Please design the cover that closes the motor end of a robot arm's shoulder joint. Behind it lie a circuit board and its leads, and the arm works among coffee and milk.

Datum: the joint axis is z, with z = 0 at the centre of the side port, which points along +x. The housing is a 100 mm barrel with a 2.8 mm wall. Its rim is a plane through z = 41.5 on the axis, rising 10° towards +x. A sponge gasket lies on it and needs a gap of 1.3 mm, measured along z. Four posts with M3 threads end at z = 56.6, on radius 42.5 at 40, 130, 220 and 310°. Leads rise to z = 56.1.

The cover gets wiped daily and knocked in transport. It comes off for service. We need 1200 a year.

The cover must seal a slanted rim, clear the leads and survive knocks. At 1200 a year a moulded ABS shell suits: tough, light and closed in one shot.

The wall is 2 mm and the top lies at z = 59, so the ceiling at 57 clears the leads by 0.9 mm. The skirt leans in by 1.5° to leave the mould, and stays within about half a millimetre of the 50 mm barrel radius. The top edge is rounded to 3.5 mm.

Four pads, 6.5 mm across, reach 0.4 mm below the ceiling and land on the posts. The posts thus set the height, and the gasket gets its 1.3 mm whatever the screw torque. Countersunk holes of 3.4 mm put the M3 heads flush, so there is nothing to catch a cloth.

The lower edge follows the rim's 10° slope. A bead 3.5 mm high thickens it by 0.8 mm where knocks land.

The model, in CadQuery:

```python
"""Shoulder cap."""

import math
import cadquery as cq

SINK_D = 5.8
SINK_LAND = 0.3
RIM_SLANT, CAP_WALL, CAP_ROUND, CAP_BEAD, CAP_GAP = 10, 2, 3.5, 0.8, 1.3
CAP_PAD_D = 6.5  # the cap sits on its standoffs with these pads
POST_HIGH, PCB_T, PCB_BELOW_TOP = 20, 1.6, 24

# z runs along the joint's axis from the side port's centre, the cap is at +z, the port at +x
r = 50  # barrel
top = 59  # top of the cap
rim = 41.5  # slanted rim, on the axis
posts = (40, 130, 220, 310)  # angles of the cap's screws

pcb = top - PCB_BELOW_TOP
post_r = r - 7.5
CLEAR = {3: 3.4, 4: 4.5, 5: 5.5, 6: 6.6, 8: 9, 12: 13.5}


def rim_plane(above=0):
    a = math.radians(RIM_SLANT)
    return cq.Plane(
        origin=(0, 0, rim + above),
        xDir=(math.cos(a), 0, math.sin(a)),
        normal=(-math.sin(a), 0, math.cos(a)),
    )


def drafted(radius, low, high):
    """A round body that narrows upwards by 1.5 degrees."""
    lean = math.tan(math.radians(1.5))
    return (
        cq.Workplane("XZ")
        .polyline([(0, low), (radius, low), (radius - lean * (high - low), high), (0, high)])
        .close()
        .revolve(360, (0, 0), (0, 1))
    )


def cap_skin():
    """The cap as a solid, drafted 1.5 degrees from below its rim."""
    low = rim - 12
    skin = drafted(r + 0.3, low, top).faces(">Z").edges().fillet(CAP_ROUND)
    above_bead = cq.Workplane(rim_plane(CAP_GAP + 3.5)).rect(200, 200).extrude(60)
    bead = (
        drafted(r + CAP_BEAD + 0.3, low, top)
        .cut(above_bead)
        .faces(">Z")
        .edges()
        .fillet(0.6)
    )
    return skin.union(bead)


def cap_room():
    low, high = rim - 14, top - CAP_WALL
    room = (
        drafted(r - CAP_WALL + 0.3, low, high)
        .faces(">Z")
        .edges()
        .fillet(CAP_ROUND - CAP_WALL)
    )
    pad = pcb + PCB_T + POST_HIGH
    cone = cq.Solid.makeCone(CAP_PAD_D / 2, CAP_PAD_D / 2 + 0.1, high - pad)
    pads = (
        cq.Workplane("XY", origin=(0, 0, pad))
        .polarArray(post_r, posts[0], 360, len(posts))
        .eachpoint(lambda loc: cone.moved(loc), True)
    )
    return room.cut(pads)


below_rim = cq.Workplane(rim_plane(CAP_GAP)).rect(200, 200).extrude(-60)
piece = cap_skin().cut(cap_room()).cut(below_rim)

# The screws lie flush, and are painted like the cap.
result = (
    piece.faces(">Z")
    .workplane(origin=(0, 0, top))
    .polarArray(post_r, posts[0], 360, len(posts))
    .cskHole(CLEAR[3], SINK_D + 2 * SINK_LAND, 90, depth=3)
)
```
